The shaft that stretches a breaker's closing spring runs in two rolling bearings, and each needs a housing on a 4 mm frame plate with a 58 mm hole. The plates' right faces are at x 42 and x 194, measured from the truck's centre.

At x 42 sits a ball bearing 25 × 52 × 15 mm, at x 194 a spherical roller bearing 25 × 52 × 18 mm. Both go in from the right and need a positive stop. I want one housing for both.

The spring pulls with up to 2710 N at x 260, outside both bearings. With the bearings centred at x 31.5 and 185, the right one takes 2710 × 228.5/153.5, about 4.0 kN.

To the left of the right-hand plate, a clutch hub on the same shaft ends at x 167.5; stay clear of it. The shaft turns once per operation, 10,000 times, indoors. Quantity: 3,000 a year.

One housing has to stop two bearings of different width, so I give it a 52 mm seat, 18 mm deep, that ends at a shoulder. The roller bearing fills it. The ball bearing rests on the same shoulder and leaves 3 mm free at the mouth.

The shoulder is 8 mm thick, with a 40 mm hole that clears the 25 mm shaft by 7.5 mm all round.

The boss is turned from mild-steel tube. Its 57.8 mm spigot centres it in the plate's 58 mm hole, and the 64 mm body leaves a 6 mm wall round the bearing. At 4.0 kN the seat sees 4000/(52 × 18) = 4.3 MPa.

With a length of 26 mm the right-hand boss ends at x 168, half a millimetre from the clutch hub.

The bosses are welded in first. Their seats are then bored to 52 M7 in one line through the frame, because welding would spoil a finished bore. The powder coat comes with the frame's.

CAD program (build123d, mm):

```python
"""Charging boss. z = 0 is the plate's right face, where the bearing goes in; z runs to the left."""

from build123d import *

CUP_TIGHT = 0.02
WALL = 4
BOSS_L = 26
CHARGE_SEAT, CHARGE_SPIGOT, CHARGE_BOSS_D, CHARGE_SHOULDER, CHARGE_BEARING_LS = 52, 58, 64, 40, (15, 18)  # 6205 and 22205


def outline(*corners):
    """A polygon; a third number rounds that corner."""
    with BuildSketch() as sketch:
        Polygon(*[c[:2] for c in corners], align=None)
        for c in corners:
            if len(c) == 3:
                fillet(sketch.vertices().sort_by_distance((c[0], c[1], 0))[0], c[2])
    return sketch.sketch


def half(*corners):
    """Half the section (radius, z) of a round piece."""
    return Plane.XZ * outline(*corners)


def turned(*corners):
    with BuildPart() as piece:
        revolve(half(*corners), Axis.Z)
    return piece.part


seat, spigot, r, lip, depth = (CHARGE_SEAT - CUP_TIGHT) / 2, CHARGE_SPIGOT / 2 - 0.1, CHARGE_BOSS_D / 2, CHARGE_SHOULDER / 2, CHARGE_BEARING_LS[1]

result = turned((seat + 0.5, 0), (spigot, 0), (spigot, WALL), (r, WALL), (r, BOSS_L - 0.5), (r - 0.5, BOSS_L), (lip, BOSS_L), (lip, depth), (seat, depth), (seat, 0.5))
```
